The base bolts a 25 kg robot arm to a bench and takes a tipping moment of up to 280 N m in a hard stop. From the arm's axis at the bench top, it meets four M8 bolts on Ø148 at 45° to the front and two 6 mm dowels on the same circle, 10 mm behind the centre line; at height 46.5 the first joint's Ø110 pilot sits 5 mm deep, on fourteen M4 screws on Ø99 at 22.5° steps with two opposite places empty. At the front, 2.5 mm above that face, a radial M2.5 screw in the pilot keeps the joint from twisting loose; its Ø4.5 head needs a notch in the rim. A 34 mm square cable socket faces backward, 85 mm from the axis and 22 mm up, with a 21.5 mm body and four M3 screws on a 27 mm square; its wires turn up into the joint, its earth lead needs an M4 screw, and 4,000 bases are needed a year.

The shape is a stout flange, a neck and a room for wires, with thick places that suit gravity die casting in A356. At 4,000 a year a pressure die would cost too much, and turning from a Ø170 billet would waste most of it.

The flange is 22 mm thick. In a hard stop each rear bolt is pulled by about 280 / (2 × 0.105) = 1,300 N, which an M8 carries easily.

A Ø88 well opens upward, so the socket's wires can be tied and earthed from above before the joint closes it. Its 8 mm floor has a milled bare spot for the earth screw. The neck, Ø121, leaves room for the M4 threads between well and outside.

At the back a 42 mm boss gives the socket a flat face. Five pockets underneath, 13 mm deep, take metal out where neck and flange meet, the spot most prone to shrinkage. Walls have 2° of draft, and three sides are milled.

The model, in CadQuery:

```python
"""Base."""

import math
import cadquery as cq

SHOULDER_HEIGHT, SHOULDER_OFFSET = 122, 140.5
LEAD_IN = 0.4
PITCH = {3: 0.5, 4: 0.7}
RECESS = 5
NOTCH_WIDTH = 4.6
KEYHOLE_PLATE = 6
BRANCH = 70
PILOT_D = 110
COUPLING_M, COUPLING_PCD, COUPLING_PLACES, COUPLING_LENGTH = 4, 99, 16, 14
BASE_D, BASE_FLANGE, BASE_NECK_D, BASE_DRAFT = 170, 22, 121, 2
BASE_PCD, BASE_BOLT_D, DOWEL_D, BASE_DOWEL_OFFSET = 148, 8.5, 6, 10
BASE_FACE = SHOULDER_HEIGHT + BRANCH - RECESS - SHOULDER_OFFSET
BASE_WELL_D, BASE_FLOOR, BASE_POCKET_WIDTH, BASE_POCKET_DEPTH = 88, 8, 20, 13
EARTH_SPOT = (0, 24)
BOSS_WIDTH = 42
BOSS_HEIGHT = 42
SOCKET_Z = 22
SOCKET_HOLE = 22
SOCKET_PITCH = 27


def polar(r, angle):
    return r * math.cos(math.radians(angle)), r * math.sin(math.radians(angle))


def bolt_circle(pcd, count, start=0):
    return [polar(pcd / 2, start + 360 * k / count) for k in range(count)]


def level(z):
    """A face at height z that looks up."""
    return cq.Workplane("XY", origin=(0, 0, z))


def coupling_angles():
    """Even steps, with two opposite places left empty; the position screw takes the first."""
    return [360 * k / COUPLING_PLACES for k in range(COUPLING_PLACES) if k % (COUPLING_PLACES // 2)]


def coupling_recess():
    """The recess that takes a pilot, and the notch for the position screw's head."""
    r = PILOT_D / 2
    recess = (
        cq.Workplane("XZ", origin=(0, 0, BASE_FACE))
        .polyline([(0, 0), (r, 0), (r, RECESS - LEAD_IN), (r + LEAD_IN, RECESS), (0, RECESS)])
        .close()
        .revolve(360, (0, 0, 0), (0, 1, 0))
    )
    notch = level(BASE_FACE).center(r + 2, 0).rect(10, NOTCH_WIDTH).extrude(RECESS)
    return recess.union(notch)


def base_casting():
    """Flange, neck and socket boss, with the well for the wires and five pockets underneath."""
    lean, top = math.tan(math.radians(BASE_DRAFT)), BASE_FACE + RECESS
    foot, neck, well = BASE_D / 2, BASE_NECK_D / 2, BASE_WELL_D / 2
    section = (
        cq.Sketch()
        .polygon([
            (0, 0), (foot, 0), (foot - BASE_FLANGE * lean, BASE_FLANGE),
            (neck + (top - BASE_FLANGE) * lean, BASE_FLANGE), (neck, top),
            (well, top), (well - (top - BASE_FLOOR) * lean, BASE_FLOOR), (0, BASE_FLOOR), (0, 0),
        ])
        .vertices(cq.selectors.BoxSelector((1, 1, -1), (foot + 1, top - 1, 1)))
        .fillet(2.5)
    )
    body = cq.Workplane("XZ").placeSketch(section).revolve(360, (0, 0, 0), (0, 1, 0))

    half, half_top = BOSS_WIDTH / 2, BOSS_WIDTH / 2 - BOSS_HEIGHT * lean
    boss = (
        cq.Workplane("YZ", origin=(-foot, 0, 0))
        .polyline([(-half, 0), (half, 0), (half_top, BOSS_HEIGHT), (-half_top, BOSS_HEIGHT)])
        .close()
        .extrude(foot - well - 6)
        .edges("|X and >Z")
        .fillet(4)
    )

    pocket = cq.Solid.makeCone(
        BASE_POCKET_WIDTH / 2, BASE_POCKET_WIDTH / 2 - 2 * BASE_POCKET_DEPTH * lean, BASE_POCKET_DEPTH
    )
    pockets = (
        cq.Workplane("XY")
        .pushPoints([polar(neck + 5, angle) for angle in (0, 67.5, 112.5, 247.5, 292.5)])
        .eachpoint(lambda loc: pocket.moved(loc))
    )
    return body.union(boss).cut(pockets)


def tapped(part, face, spots, d, depth):
    """Threaded holes, with the tap drill running on below the thread."""
    return (
        part.copyWorkplane(face)
        .pushPoints(spots)
        .cboreHole(d - PITCH[d], d, depth, depth + 1.6 * PITCH[d])
    )


socket_face = cq.Workplane(cq.Plane(origin=(-BASE_D / 2, 0, SOCKET_Z), xDir=(0, 1, 0), normal=(-1, 0, 0)))
dowel_y = math.sqrt((BASE_PCD / 2) ** 2 - BASE_DOWEL_OFFSET ** 2)

part = base_casting().cut(coupling_recess())

# coupling screws
part = tapped(part, level(BASE_FACE), [polar(COUPLING_PCD / 2, angle) for angle in coupling_angles()],
              COUPLING_M, COUPLING_LENGTH - KEYHOLE_PLATE + 1.2)

# mounting bolts
part = (
    part.copyWorkplane(level(BASE_FLANGE))
    .pushPoints(bolt_circle(BASE_PCD, 4, 45))
    .cboreHole(BASE_BOLT_D, 15, 2, BASE_FLANGE)
)

# dowels
part = (
    part.copyWorkplane(level(BASE_FLANGE))
    .pushPoints([(-BASE_DOWEL_OFFSET, side * dowel_y) for side in (1, -1)])
    .hole(DOWEL_D, BASE_FLANGE)
)

# socket and its screws
part = (
    part.copyWorkplane(socket_face)
    .pushPoints([(0, 0)])
    .hole(SOCKET_HOLE, (BASE_D - BASE_WELL_D) / 2 + 4)
)
part = tapped(part, socket_face, bolt_circle(SOCKET_PITCH * math.sqrt(2), 4, 45), 3, 7)

# earth screw, on a bare spot face
part = (
    part.copyWorkplane(level(BASE_FLOOR))
    .pushPoints([EARTH_SPOT])
    .cboreHole(4, 24, 1.2, BASE_FLOOR)
)

result = part
```
